This arm carries the right front motor of a 245 g quadcopter and folds back by hand through 110 degrees, between fixed stops that its root meets. Datum: hinge axis, top of the hinge end; u outwards, v left, z up.

- Hinge: a fixed seat, 10.8 across, top at z -8.2; a 2 mm pin through it into the shell above. On the seat rides a cam, 8.6 over two ears 2.4 wide, that must turn with the arm yet slide 1 mm. A spring 4.8 across, 5.3 long, stands on the cam at z -6.5 and lifts the arm with 13 to 18 N.
- Motor: base 14 across at (84.2, -5.9), z -1.3; three M1.6 screws on a 9.4 circle; the shaft's collar, 3.2 across, turns 0.4 below the base; 1.75 N thrust, 16 mN m.
- A separate leg with a 1.1 mm cover closes the underside at z -10.5; 1.4 mm screws at (25, -4.6) and (68, 0.1). The leg's wedge, at its foot 7.4 x 8.2 about (90.1, -7.4), turned -14 degrees and trimmed to a radius of 7.7 round the motor's axis, stands in the arm up to z -4.3.
- Three 1.2 mm leads from the motor and a 0.8 coax from the antenna in the leg run to the body.
- When folded, a rotor lies below z -13.4.

100,000 a year.

The leads have to be laid in, not threaded, so the arm is a channel open at the bottom, and the cover closes it. Glass-filled nylon, PA6-GF30, makes it stiff at 1.1 mm walls, and the mould needs no slides.

The beam is 9.9 mm wide and about 13 high, but only some 9 high at the step beside the hinge. Thrust bends it there with 1.75 N x 70 mm, about 120 N mm, on some 45 mm³: about 3 MPa. Stiffness and handling matter more than strength, so three cross ribs box the root where it meets its stop.

The hinge eye has a 6.5 mm radius and a 1.2 mm roof, which takes the spring. A slot 2.5 mm wide keys the cam's ears and lets them slide. The leads leave beside this barrel, through a notch in the back of the eye.

The pod has a 1.6 mm floor with three 1.8 mm screw holes, a 4.2 mm hole for the shaft's collar and a window for the leads. Inside it is a tapered socket for the leg. Two bosses take the cover screws, each against one wall, so the leads pass along the other.

The model, in CadQuery:

```python
"""Front arm right. Heights are the quadcopter's: the top of the hinge end, z = 0 in the brief, lies at z = 49.5 here."""

import math
import cadquery as cq

WALL = 1.2
DRAFT = 1.0
RIB_DRAFT = 0.6
EYE_R, ARM_WALL, POD_R, POD_H, POD_FLOOR, COVER_T, COVER_LIP = 6.5, 1.1, 8.9, 9.2, 1.6, 1.1, 0.98
FRONT = dict(motor=(84.2, -5.9), flanks=(-7.2, 2.7), z=39, eye=49.5, top=(52.1, 50.4), step=(15.6, 3.4, -31), ramp=12.2, wires=1, screws=((25, -4.6, -1), (68, 0.1, 1)))
ROOT_RISE, COVER_START = [(6.9, -0.9), (7.3, 1.4), (13, 1.4), (16.5, 0)], 7.6  # the front arms' underside: u, z
ROOT_WEB = -1.2
ROOT_RIBS = (6.3, 10.8, 15.2)
SPIGOT_PLAY = 0.1
SPIGOT_LEAN = (0.6, 0.6, 11.2, 5.7)
LEG, LEG_TURN = [(0, -1.6, -2.9, 6.6, 6.8), (FRONT["z"], 5.9, -1.5, 7.4, 8.2), (43.7, 6.6, -1.7, 7.6, 8.5), (48, 4.2, -1.1, 7.6, 7.6)], -14
PIN_D = 2
SEAT_D = 10.8
SEAT_DOWN = 8.2
CAM_D = 8.6
CAM_W = 2.4
CAM_HUB = 5
CAM_PLAY = 0.1
CAM_RISE = 1.2
CAM_RAMP = 30
CAM_LEAD = 6  # degrees by which each notch in the fixed seat, under the cam, lies beyond the arm's stop: the cam draws the arm home over the last 24 degrees, and about 50 mN m move it
CAM_LIFT = CAM_RISE * CAM_LEAD / CAM_RAMP
MOTOR_PCD = 9.4


def tan(degrees):
    return math.tan(math.radians(degrees))


def belt(circles, inset=0):
    """The wire of a belt laid anticlockwise round circles (x, y, r); a negative r is a hollow."""
    rings = [(cq.Vector(x, y), r - inset) for x, y, r in circles]
    runs = []
    for (a, ra), (b, rb) in zip(rings, rings[1:] + rings[:1]):
        way = math.atan2((b - a).y, (b - a).x) - math.acos((ra - rb) / (b - a).Length)
        out = cq.Vector(math.cos(way), math.sin(way))
        runs.append((a + out * ra, b + out * rb))
    edges = []
    for (_, came), (start, end) in zip(runs[-1:] + runs[:-1], runs):
        edges += [cq.Edge.makeTangentArc(start, start - end, came), cq.Edge.makeLine(start, end)]
    return cq.Wire.assembleEdges(edges)


def rounded(corners, insets=0):
    """The circles that round a polygon (x, y, r), anticlockwise, whose sides are moved in by insets."""
    insets = insets if isinstance(insets, list) else [insets] * len(corners)
    spots, circles = [cq.Vector(*c[:2]) for c in corners], []
    for k, corner in enumerate(corners):
        a, b = (spots[k] - spots[k - 1]).normalized(), (spots[(k + 1) % len(spots)] - spots[k]).normalized()
        turn = a.x * b.y - a.y * b.x
        r = max(corner[2] - min(insets[k - 1], insets[k]), 0.3) if turn > 0 else -max(corner[2] + insets[k], 0.3)
        centre = spots[k] + (b * (insets[k - 1] + r) - a * (insets[k] + r)) * (1 / turn)
        circles.append((centre.x, centre.y, r))
    return circles


def oblong(x, y, w, h, r=0.4):
    return [(x + sx * w / 2, y + sy * h / 2, r) for sx, sy in ((1, -1), (1, 1), (-1, 1), (-1, -1))]


def stack(levels, place=cq.Location()):
    """A ruled loft through (height, wire)."""
    wires = [wire.moved(place * cq.Location((0, 0, z))) for z, wire in levels]
    return cq.Workplane(obj=cq.Solid.makeLoft(wires, True))


def pad(corners, z0, z1, draft=RIB_DRAFT, place=cq.Location()):
    """A rounded polygon at z0 that narrows towards z1."""
    return stack([(z0, belt(rounded(corners))), (z1, belt(rounded(corners, abs(z1 - z0) * tan(draft))))], place)


def post(x, y, d, z0, z1, draft=RIB_DRAFT):
    """A round post or hole, d across at z0, that narrows towards z1."""
    height = abs(z1 - z0)
    foot, way = cq.Vector(x, y, z0), cq.Vector(0, 0, 1 if z1 > z0 else -1)
    if draft:
        solid = cq.Solid.makeCone(d / 2, d / 2 - height * tan(draft), height, foot, way)
    else:
        solid = cq.Solid.makeCylinder(d / 2, height, foot, way)
    return cq.Workplane(obj=solid)


def bore(x, y, d, z0, z1, lead=0.25):
    """A cored hole from its mouth at z0, with a lead-in."""
    return post(x, y, d, z0, z1, 0).union(post(x, y, d + 2 * lead, z0, z0 + math.copysign(lead * 1.5, z1 - z0), 45))


def across(points, half=60):
    """A side profile, drawn right across the piece."""
    return cq.Workplane("XZ").polyline(points).close().extrude(half, both=True)


def below(line):
    return across([*line, (line[-1][0], -60), (line[0][0], -60)])


def above(line):
    return across([*line, (line[-1][0], 120), (line[0][0], 120)])


def arm_plan(arm):
    """The circles round which an arm's outline is laid."""
    (u, v), (near, far) = arm["motor"], arm["flanks"]

    def blend(flank_v, r, way):
        centre = flank_v + way * r
        return u - math.sqrt((POD_R + r + 0.02) ** 2 - (centre - v) ** 2), centre, -r

    return [(0, 0, EYE_R), (15, near + 12, 12), blend(near, 5, -1), (u, v, POD_R), blend(far, 8, 1), (20, far + 8, -8)]


def arm_floor(arm, rise=0):
    """Side view of an arm's underside."""
    return [(u, arm["z"] + z + rise) for u, z in [(-20, ROOT_RISE[0][1]), *ROOT_RISE, (120, 0)]]


def arm_body(arm, inset=0):
    """Eye, beam and pod as one solid, or the room inside it."""
    u, z, (high, low), (start, run, skew) = arm["motor"][0], arm["z"], arm["top"], arm["step"]
    drop, pod = inset * WALL / ARM_WALL, z + POD_H - inset * POD_FLOOR / ARM_WALL
    c, s = math.cos(math.radians(skew)), math.sin(math.radians(skew))
    root = cq.Plane(origin=(start + inset / 2, sum(arm["flanks"]) / 2, -drop), xDir=(c, s, 0), normal=(s, -c, 0))
    far = high + (low - high) * 2
    top = [(-50, arm["eye"], 1), (0, arm["eye"], 1.6), (run * c, high, 1.6), (2 * (u - 12 - start), far, 1), (2 * u, 80, 1), (-50, 80, 1)]
    body = stack([(h, belt(arm_plan(arm), inset + (h - z) * tan(RIB_DRAFT if inset else DRAFT))) for h in (z - inset - 1.5, z + 16)])
    body = body.cut(cq.Workplane(root).placeSketch(cq.Sketch().face(belt(rounded(top)))).extrude(80, both=True))
    if not inset:
        sides = body.faces().filter(lambda f: abs(f.normalAt().z) < 0.1).edges().vals()
        rim = body.faces().filter(lambda f: f.normalAt().z > 0.3).edges().filter(lambda e: any(e.isSame(side) for side in sides))
        body = body.newObject(rim.vals()).fillet(0.9)
    return body.cut(above([(u - arm["ramp"] - inset - 10, pod + 6), (u - arm["ramp"] - inset, pod), (u + 20, pod)]))


def cover_screws(arm):
    """Each of the cover's screws stands against one wall, and the leads pass it along the other."""
    return [(u, v) for u, v, _ in arm["screws"]]


def motor_screws(arm):
    u, v = arm["motor"]
    return [(u + MOTOR_PCD / 2 * math.cos(math.radians(a)), v + MOTOR_PCD / 2 * math.sin(math.radians(a))) for a in (0, 120, 240)]


def wire_notch(arm):
    """The leads' way out of the back of the eye."""
    side, heights = arm["wires"], (arm["z"] - 1.5, arm["eye"] - WALL - 0.05)
    return pad(oblong(-4, side * 4.3, 9, 1.45, 0.5), *heights).union(pad(oblong(-5, side * 6, 6.4, 4, 0.5), *heights))


def cover_slab(arm, inset, start, draft, under=0):
    """The rebate that takes the cover's plate."""
    return (
        stack([(arm["z"] + h, belt(arm_plan(arm), inset + h * tan(draft))) for h in (-1, 3)])
        .intersect(across([*arm_floor(arm, -under), *arm_floor(arm, COVER_T)[::-1]]))
        .intersect(cq.Workplane("YZ", origin=(start, 0, 0)).rect(200, 200).extrude(200))
    )


def leg_section(z, u, v, length, width):
    x, y = FRONT["motor"]
    return z, belt(rounded(oblong(0, 0, length, width, 2.2))).moved(cq.Location((x + u, y + v, 0), (0, 0, 1), LEG_TURN))


def leg_top():
    """The plan of the leg's top: its own axes on the arm."""
    (x, y), (u, v) = FRONT["motor"], LEG[1][1:3]
    return cq.Location((x + u, y + v, 0), (0, 0, 1), LEG_TURN)


def leg_spigot(top, play=0):
    """The wedge by which the leg stands in the pod and takes side loads off the cover; it leans with the leg."""
    z, section = FRONT["z"], oblong(0, 0, *LEG[1][3:], 1.2)
    wedge = stack([(z + h, belt(rounded(section, [h * tan(lean) - play for lean in SPIGOT_LEAN]))) for h in (0.5, top)], leg_top())
    return wedge.intersect(post(*FRONT["motor"], 2 * (POD_R - ARM_WALL - SPIGOT_PLAY + 1.5 * play), z, z + POD_H))


def arm_room(arm):
    """The hollow of the arm, less the ribs, bosses and seats that stand in it."""
    (u, v), z, eye, side, floor = arm["motor"], arm["z"], arm["eye"], arm["wires"], POD_H - POD_FLOOR
    room = (
        arm_body(arm, ARM_WALL)
        .cut(pad(oblong(-1.6, 0, 14.2, 7, 2.7), z - 2, eye, -RIB_DRAFT))  # the cam's barrel
        .cut(pad(oblong(5, side * ROOT_WEB, 4, 3.4, 0.3), z - 2, eye, -RIB_DRAFT))  # its nose, which closes the journal
        .cut(pad(oblong(-8, 0, 12, 24), z - 2, eye, -RIB_DRAFT))
    )
    for x, y, wall in arm["screws"]:
        room = room.cut(pad(oblong(x, y + wall * 1.5, 3.2, 6.2, 1.5), z - 2, z + 16, -RIB_DRAFT))
    for angle in (90, -90):  # the cover's seats in the pod
        room = room.cut(pad(oblong(POD_R - 1.5, 0, 1.6, 1), z - 2, z + POD_H, -RIB_DRAFT, cq.Location((u, v, 0), (0, 0, 1), angle)))
    room = room.cut(pad(oblong((ROOT_RIBS[0] + ROOT_RIBS[-1]) / 2, ROOT_WEB, ROOT_RIBS[-1] - ROOT_RIBS[0] + 1.6, 1), z - 2, z + 16, -RIB_DRAFT))
    for x in ROOT_RIBS:  # they box the root where it meets its stop
        room = room.cut(pad(oblong(x, ROOT_WEB - 3.5, 1, 7.4), z - 2, z + 16, -RIB_DRAFT))
    return (
        room.cut(pad(oblong(1.8, 0.15, 12.2, 10.3, 2.2), z + 3.2, z + POD_H, -RIB_DRAFT, leg_top()))  # the leg's socket
        .union(leg_spigot(floor, SPIGOT_PLAY))
        .union(pad(oblong(u + 2.5, v, 7.8, 3.4, 1.6), z + 2, z + floor))
        .union(post(u, v, 4.5, z + 2, z + floor))
    )


def arm_piece(arm):
    (u, v), z, eye, side = arm["motor"], arm["z"], arm["eye"], arm["wires"]
    piece = (
        arm_body(arm)
        .cut(below(arm_floor(arm)))
        .union(stack([leg_section(*row) for row in LEG[1:]]))
        .cut(arm_room(arm))
    )
    # the groove along the root
    piece = piece.cut(cq.Workplane().box(7.5, 0.6, 0.4).rotate((0, 0, 0), (0, 0, 1), -11).translate((11.2, 2.7, eye)))
    # all that follows is covered once the arm is assembled
    slot = oblong(0, 0, CAM_D + 0.3, CAM_W + CAM_PLAY, 0.5)  # it keys the cam's ears
    piece = (
        piece.cut(cover_slab(arm, COVER_LIP, COVER_START, RIB_DRAFT, 0.5))
        .cut(post(0, 0, SEAT_D + 0.24, z - 1.2, eye - SEAT_DOWN + 0.2))
        .cut(pad(oblong(5.6, side * 1.9, 3.6, 2.9, 0.3), z - 1.2, eye - SEAT_DOWN + 0.2))  # beside the nose the journal is open to the leads' way
        .cut(post(0, 0, CAM_HUB + 0.35, eye - SEAT_DOWN, eye - WALL))
        .cut(pad(slot, eye - SEAT_DOWN + CAM_LIFT, eye - WALL))
        .cut(stack([(eye - SEAT_DOWN + h, belt(rounded(slot, inset))) for h, inset in ((0.1, -0.3), (0.7, 0.05))]))
        .cut(bore(0, 0, PIN_D + 0.06, eye - WALL, eye + 0.1, 0.2))
        .cut(wire_notch(arm))
    )
    for x, y in cover_screws(arm):
        piece = piece.cut(bore(x, y, 1.15, z + COVER_T, z + 5.6, 0.2))
    depth = -POD_FLOOR - 0.1
    holes = (
        cq.Workplane(origin=(0, 0, z + POD_H))
        .pushPoints(motor_screws(arm)).circle(0.9)
        .pushPoints([(u, v)]).circle(2.1)
        .extrude(depth)
    )
    window = (
        cq.Workplane(origin=(u - 5.6, v, z + POD_H))
        .placeSketch(cq.Sketch().rect(3, 4.2).vertices().fillet(0.6))
        .extrude(depth)
    )
    return piece.cut(holes).cut(window)


result = arm_piece(FRONT)
```
